Grip on hard floors, carpet and dry garden paths is what this tyre gives a small balancing robot, at up to 1.15 m/s and with no air inside. Measured from its middle plane, the rim has two seats of 50 mm diameter in grooves 2.6 mm wide, whose outer walls are 11 mm out, then lips of 54 mm diameter ending at 13 mm; a foam ring 69 mm across and 14 mm wide fills the middle, and the motor bracket stands 22.5 mm to one side. The robot needs a rolling diameter of 78 mm, each wheel carries up to 25 N and 0.3 N·m, the tyre is glued to the rim, and the yearly need is 6,000.

Natural rubber grips well and stretches enough to be fitted: the 50 mm beads must pass 54 mm lips, a stretch of 8 %. The tyre is pressed and cured round a core, between side plates and a ring of tread segments, and stripped off the core warm.

It is a hollow shell open towards the rim, with a 2.2 mm wall at the crown. The room inside is 70.8 mm across, so the tyre gives 0.9 mm before the foam takes load. Beads 2.5 mm thick fit the rim's grooves, and the side walls close over the lips. The beads sit on their seats unstretched, so the glue carries the 0.3 N·m, which is 12 N at their radius of 25 mm.

The tread is 1.4 mm deep, with 24 slanted bars on each half, each split into a centre and a shoulder block for carpet and loose paths. The tyre is 32.5 mm wide, plus side lugs 0.3 mm high, which leaves about 6 mm to the bracket.

CAD program (build123d, mm):

```python
"""Tyre."""

from functools import cache
from build123d import *

TYRE_R = 39
RIM_W, LIP_R, BEAD_R = 26, 27, 25
LIP_T = 2
BEAD_W = 2.6
TREAD_DEPTH, TYRE_W = 1.4, 32.5
TYRE_WALL = 2.2
CASING_R = TYRE_R - TREAD_DEPTH
BEAD_OUT = RIM_W / 2 - LIP_T
BEAD_IN = BEAD_OUT - BEAD_W + 0.1
CROWN, SHOULDER = (36.5, 10.2), (29.3, TYRE_W / 2)
TREAD_LINE = [(TYRE_R, 0), (38.7, 5), (37.8, 10.2), (35.6, 14.1), (32, 16.6)]
WALL_FOOT = (LIP_R + 0.1, RIM_W / 2)
BARS = 24
CENTRE_BLOCK = [(-2.6, 0.5), (2.8, 0.5), (-1, 6.8), (-4.2, 4.3)]
WIDE_BLOCK = [(-4.8, 5.3), (-1.6, 7.9), (-2.9, 15), (-7.2, 12.3)]
NARROW_BLOCK = [(-4.8, 5.3), (-1.7, 7.7), (-4.1, 14.7), (-6.8, 13)]
SIDE_LUG, SIDE_LUG_H = [(29.6, -7.4), (30.6, -2), (35.4, -3.8), (35.4, -5.4)], 0.3


@cache
def tyre_cavity():
    """Half section of the room inside the tyre."""
    with BuildSketch(Plane.XZ) as room:
        with BuildLine():
            crown, shoulder = (CROWN[0] - TYRE_WALL, CROWN[1] - TYRE_WALL / 4), (SHOULDER[0] + 0.5, SHOULDER[1] - TYRE_WALL)
            top = TangentArc((CASING_R - TYRE_WALL, 0), crown, tangent=(0, 1))
            TangentArc(crown, shoulder, tangent=top % 1)
            Polyline(shoulder, (LIP_R + TYRE_WALL, BEAD_IN + TYRE_WALL), (LIP_R, BEAD_IN), (BEAD_R, BEAD_IN), (BEAD_R, 0), (CASING_R - TYRE_WALL, 0))
        make_face()
    return room.sketch


def tyre_body(crown_r, crown, shoulder):
    """One half of the tyre, solid, inside a tread line."""
    with BuildPart() as body:
        with BuildSketch(Plane.XZ):
            with BuildLine():
                top = TangentArc((crown_r, 0), crown, tangent=(0, 1))
                side = TangentArc(crown, shoulder, tangent=top % 1)
                TangentArc(shoulder, WALL_FOOT, tangent=side % 1)
                Polyline(WALL_FOOT, (WALL_FOOT[0], BEAD_OUT), (BEAD_R, BEAD_OUT), (BEAD_R, 0), (crown_r, 0))
            make_face()
        revolve(axis=Axis.Z)
    return body.part


def tread_skin():
    """What lies under the tops of the blocks, in one half of the tyre."""
    with BuildPart() as skin:
        with BuildSketch(Plane.XZ):
            with BuildLine():
                Spline(*TREAD_LINE, tangents=((0, 1), (-1, 0.3)))
                Polyline(TREAD_LINE[-1], (TREAD_LINE[-1][0], 0), TREAD_LINE[0])
            make_face()
        revolve(axis=Axis.Z)
    return skin.part.rotate(Axis.Z, 180)


@cache
def tyre_outside():
    """The tyre, still solid; z = 0 is its middle plane."""
    pitch = 360 / BARS
    with BuildPart() as blocks:
        for turn, shoulder in ((0, WIDE_BLOCK), (pitch, NARROW_BLOCK)):
            with BuildSketch(Plane.YZ.rotated((0, 0, turn)).offset(SHOULDER[0] + 2)):
                Polygon(*CENTRE_BLOCK, align=None)
                Polygon(*shoulder, align=None)
            extrude(amount=TYRE_R - SHOULDER[0])
        add(tread_skin(), mode=Mode.INTERSECT)
    with BuildPart() as lug:
        with BuildSketch(Plane.XY.offset(CROWN[1] + 1)):
            Polygon(*SIDE_LUG[::-1], align=None)
        extrude(amount=TYRE_W / 2)
        add(tyre_body(CASING_R + SIDE_LUG_H, (CROWN[0] + SIDE_LUG_H, CROWN[1]), (SHOULDER[0], SHOULDER[1] + SIDE_LUG_H)), mode=Mode.INTERSECT)
    with BuildPart() as tyre:
        add(tyre_body(CASING_R, CROWN, SHOULDER))
        for raised in (blocks, lug):
            with PolarLocations(0, BARS // 2):
                add(raised.part)
        mirror(about=Plane.XY)
    return tyre.part


with BuildPart() as tyre:
    add(tyre_outside())
    revolve([tyre_cavity(), tyre_cavity().mirror(Plane.XY)], Axis.Z, mode=Mode.SUBTRACT)

result = tyre.part
```
